A robot arm is set to the patient's upper arm by sliding its outer half on two parallel rods, 64 mm apart. Design the rod: two per machine, 200 a year.

The inner half has plain bronze bushes for 16 mm shafts, 46 mm long. The outer half has sockets of 16 mm, 18 deep, with an M10 screw through the floor of each. Travel is 90 mm, from the two halves touching. At full extension the rod must still fill its bush, and a second M10 screw's head then stops against the bush's inner end.

Worst case is a patient's spasm at full extension. With the elbow straight it puts 50 Nm on each rod at the mouth of the bush and 41 Nm at the socket, and a twist adds 525 N crosswise over the 90 mm between. With the elbow at a right angle these fall to 23 and 14 Nm, but the twist adds 1,360 N. Therapists slide it daily, and it must not feel loose or springy.

Length follows from the travel: 18 mm in the socket, 90 free and 46 in the bush make 154 mm.

The bushes call for 16 mm, and that size is needed. 50 Nm bends it to 124 MPa, or about 140 with the crosswise load. With the elbow bent the twist weighs more, but even round the thread at the socket the stress stays under 190 MPa. Over the free 90 mm the rod tilts some 0.35°, where a 12 mm rod would give over 1° and feel springy.

Sliding in bronze asks for a hard, smooth surface, so the rod is cut from hardened and ground shaft, bought to diameter. Only the ends are worked: faced, chamfered 0.5 mm to enter bush and socket, and tapped M10, 22 mm deep. Both ends are alike, so it can't go in the wrong way round. At full extension the inner thread lies well inside the bush, and the mouth, where bending is greatest, meets solid steel.

The part in build123d (millimetres):

```python
"""Upper arm rod."""

from types import SimpleNamespace as Sizes
from build123d import *

PITCH = {2: 0.4, 2.5: 0.45, 3: 0.5, 4: 0.7, 5: 0.8, 6: 1, 8: 1.25, 10: 1.5, 12: 1.75}
LEAD_IN = 0.5
ROD = Sizes(d=16, y=32, socket=18, length=154, bush=20, bush_length=46)
UP = (0, 0, 1)
DOWN = (0, 0, -1)
STANDING = (Align.CENTER, Align.CENTER, Align.MIN)
HANGING = (Align.CENTER, Align.CENTER, Align.MAX)
CUT = Mode.SUBTRACT


def disc(d, z0, z1, at=(0, 0), mode=Mode.ADD):
    with Locations((*at, z0)):
        Cylinder(d / 2, z1 - z0, align=STANDING, mode=mode)


def bore(spots, out, d, depth, mode=CUT):
    """Holes that begin at the spots, in a face that looks toward out."""
    with Locations(*[Plane(spot, z_dir=out) for spot in spots]):
        Cylinder(d / 2, depth, align=HANGING, mode=mode)


def tapped(spots, out, d, depth):
    """Blind threads, with the tap drill running on past them."""
    bore(spots, out, d, depth)
    bore(spots, out, round(d - PITCH[d], 1), depth + 2 * PITCH[d])


def ease(part, *rims, size=LEAD_IN):
    """Chamfers the round edges given as (diameter, z)."""
    chamfer([e for e in part.edges().filter_by(GeomType.CIRCLE) for d, z in rims if abs(2 * e.radius - d) < 1e-3 and abs(e.arc_center.Z - z) < 1e-3 and e.is_closed], size)


d = ROD.d
length = ROD.length
thread = 10

with BuildPart() as part:
    disc(d, 0, length)
    ease(part, (d, 0), (d, length))
    tapped([(0, 0, 0)], DOWN, thread, 2 * thread + 2)
    tapped([(0, 0, length)], UP, thread, 2 * thread + 2)

result = part.part
```
